Under the front of a drone's pod a landing spring is bolted on, and its bolts pass up through the thin plastic belly to a plywood deck. Between belly and deck there is only air. Fill it, so that tightening the bolts doesn't crush the shell and landing loads reach the deck.

Datum: the deck's underside, the centre plane, and the line midway between the bolts. The belly's inner face lies about 40 mm below the deck at the centre and rises in a curve to about 29 mm below it at 125 mm to either side. A strap 44 mm wide and 1.5 mm thick runs fore and aft along the belly's centre. The four M6 bolts stand at 90 mm to each side, 15 mm fore and aft.

The spring pushes up with 1.4 kN at worst. The part will be bonded to belly and deck. Forty are needed a year, and every gram counts.

The underside has to match a belly that curves both ways, so I print the part in PA12. Milling that surface would take far longer, and a mould wouldn't pay at 40 a year.

The load runs where the bolts are, so that is where the material goes. Two solid ends, each 53 x 54 mm, stand round the bolt pairs and fill the whole height. Together they offer about 5,570 mm², so 1.4 kN makes about 0.25 MPa. Their broad faces also spread the bolts' grip over the thin shell.

Between them a pocket of 144 x 40 mm goes right through. Two rims, 7 mm thick, remain in front and behind. They tie the ends together, so the part goes in as one piece with its bolt holes at the right distance.

The rims are notched 46 mm wide over the centre strap. The bolt holes are 7 mm, which forgives small errors in bonding.

The part in CadQuery (millimetres):

```python
"""Front hard point, drawn in its place in the drone: z points up and the nose to -y.

The deck's underside lies at z = 480, the centre plane at x = 0, and the line midway between the bolts at y = -10.
The bow is the landing spring.
"""

import math
import cadquery as cq

BUTT = 0.08
POD = [(-968, 0, 505, 505, 505, 2.2, 2.4), (-930, 98, 449, 510, 633, 2.2, 2.7), (-860, 160, 423, 514, 736, 2.3, 2.9),
       (-760, 212, 405, 518, 812, 2.3, 3), (-600, 254, 399, 522, 860, 2.3, 3), (-400, 256, 412, 528, 852, 2.4, 3),
       (-150, 236, 433, 550, 813, 2.7, 3), (150, 224, 440, 590, 790, 3.1, 3), (450, 220, 439, 620, 789, 4, 3),
       (750, 220, 440, 625, 792, 4, 3), (1000, 210, 446, 630, 777, 3.2, 3), (1080, 200, 458, 634, 769, 3, 2.9),
       (1200, 172, 494, 640, 753, 2.8, 2.7), (1290, 126, 544, 646, 730, 2.5, 2.4), (1345, 78, 590, 650, 707, 2.2, 2.2)]
NOSE_Y = POD[0][0]
POD_WALL = 2
KEEL_DRAFT = 0.035
KEEL_ROUND = 10
KEEL_STRAP = (44, 1.5)  # over the halves' joint: width, thickness
DECK_Z = 480
BOW_Y = -10
GEAR_BOLTS = [(x, y) for x in (-90, 90) for y in (-15, 15)]


def blend(rows, x):
    """The row at x on smooth curves through the given rows."""
    k = min(max(sum(r[0] <= x for r in rows) - 1, 0), len(rows) - 2)

    def slope(i, c):
        a, b, d = rows[max(i - 1, 0)], rows[i], rows[min(i + 1, len(rows) - 1)]
        if a is b or b is d:
            return (d[c] - a[c]) / (d[0] - a[0])
        g, h = b[0] - a[0], d[0] - b[0]
        return ((b[c] - a[c]) / g * h + (d[c] - b[c]) / h * g) / (g + h)

    a, b = rows[k], rows[k + 1]
    h = b[0] - a[0]
    t = (x - a[0]) / h
    return [(1 + 2 * t) * (1 - t) ** 2 * a[c] + t * (1 - t) ** 2 * h * slope(k, c) + t * t * (3 - 2 * t) * b[c] + t * t * (t - 1) * h * slope(k + 1, c) for c in range(1, len(a))]


def closed_curve(points):
    edge = cq.Edge.makeSpline([cq.Vector(*p) for p in points], periodic=True, parameters=list(range(len(points) + 1)))
    return cq.Wire.assembleEdges([edge])


POD_ROWS = [(math.sqrt(r[0] - NOSE_Y), *r[1:]) for r in POD]


def pod_row(y):
    return blend(POD_ROWS, math.sqrt(y - NOSE_Y))


def keel_drop(x):
    return KEEL_DRAFT * (math.hypot(x, KEEL_ROUND) - KEEL_ROUND)


def pod_level(x, y, z):
    """1 on the skin, less inside."""
    w, low, mid, high, above, below = pod_row(y)
    h, n = (high - mid, above) if z > mid else (mid - low, below)
    return (abs(x / w) ** n + abs((z - mid) / (h - keel_drop(x))) ** n) ** (1 / n)


def pod_normal(p):
    steps = (cq.Vector(0.02, 0, 0), cq.Vector(0, 0.02, 0), cq.Vector(0, 0, 0.02))
    return cq.Vector(*[pod_level(*(p + d).toTuple()) - pod_level(*(p - d).toTuple()) for d in steps]).normalized()


def belly_z(x, y):
    w, low, mid, _, _, n = pod_row(y)
    return mid - (mid - low - keel_drop(x)) * (1 - abs(x / w) ** n) ** (1 / n)


def pod_point(y, angle):
    w, low, mid, high, above, below = pod_row(y)
    c, s = math.cos(math.radians(angle)), math.sin(math.radians(angle))
    h, n = (high - mid, above) if s > 0 else (mid - low, below)
    r = (abs(c) ** n + abs(s) ** n) ** (-1 / n)
    return w * r * c, y, mid + (h - keel_drop(w * r * c)) * r * s


def pod_section(y, inset, flat=0):
    fine = [pod_point(y, 180 * k / 400 - 90) for k in range(401)]
    run = [0]
    for a, b in zip(fine, fine[1:]):
        run.append(run[-1] + math.dist(a, b))
    half = []
    for k in range(20):
        s = run[-1] * (k + 0.5) / 20
        i = sum(r <= s for r in run) - 1
        a, b = cq.Vector(*fine[i]), cq.Vector(*fine[i + 1])
        p = a + (b - a) * ((s - run[i]) / (run[i + 1] - run[i]))
        p = p - pod_normal(p) * inset
        half.append((p.x, y + inset * flat if flat else p.y, p.z))
    return half + [(-x, v, z) for x, v, z in half[::-1]]


def pod_body(inset, count=36):
    first, last = 0.9, POD_ROWS[-1][0]
    return cq.Solid.makeLoft([
        closed_curve(pod_section(NOSE_Y + (first + (last - first) * k / count) ** 2, inset, {0: 1, count: -0.5}.get(k, 0)))
        for k in range(count + 1)
    ])


def over_keel(y):
    """What crosses the keel strap is notched up to here."""
    return belly_z(KEEL_STRAP[0] / 2, y) + POD_WALL + KEEL_STRAP[1] + 0.7


def gear_seat(y):
    """Pad scribed to the belly, inside up to the deck."""
    deck = cq.Workplane("XY", origin=(0, y, DECK_Z))
    notch = cq.Workplane("XY", origin=(0, y, over_keel(y + 27))).rect(KEEL_STRAP[0] + 2, 60).extrude(-40)
    window = deck.rect(144, 40).extrude(-80).edges("|Z").fillet(8)
    bolts = deck.pushPoints(GEAR_BOLTS).circle(7 / 2).extrude(-80)
    return (
        deck.rect(250, 54).extrude(-60)
        .edges("|Z").fillet(6)
        .intersect(cq.Workplane(obj=pod_body(POD_WALL + BUTT)))
        .cut(notch)
        .cut(window)
        .cut(bolts)
    )


result = gear_seat(BOW_Y)
```
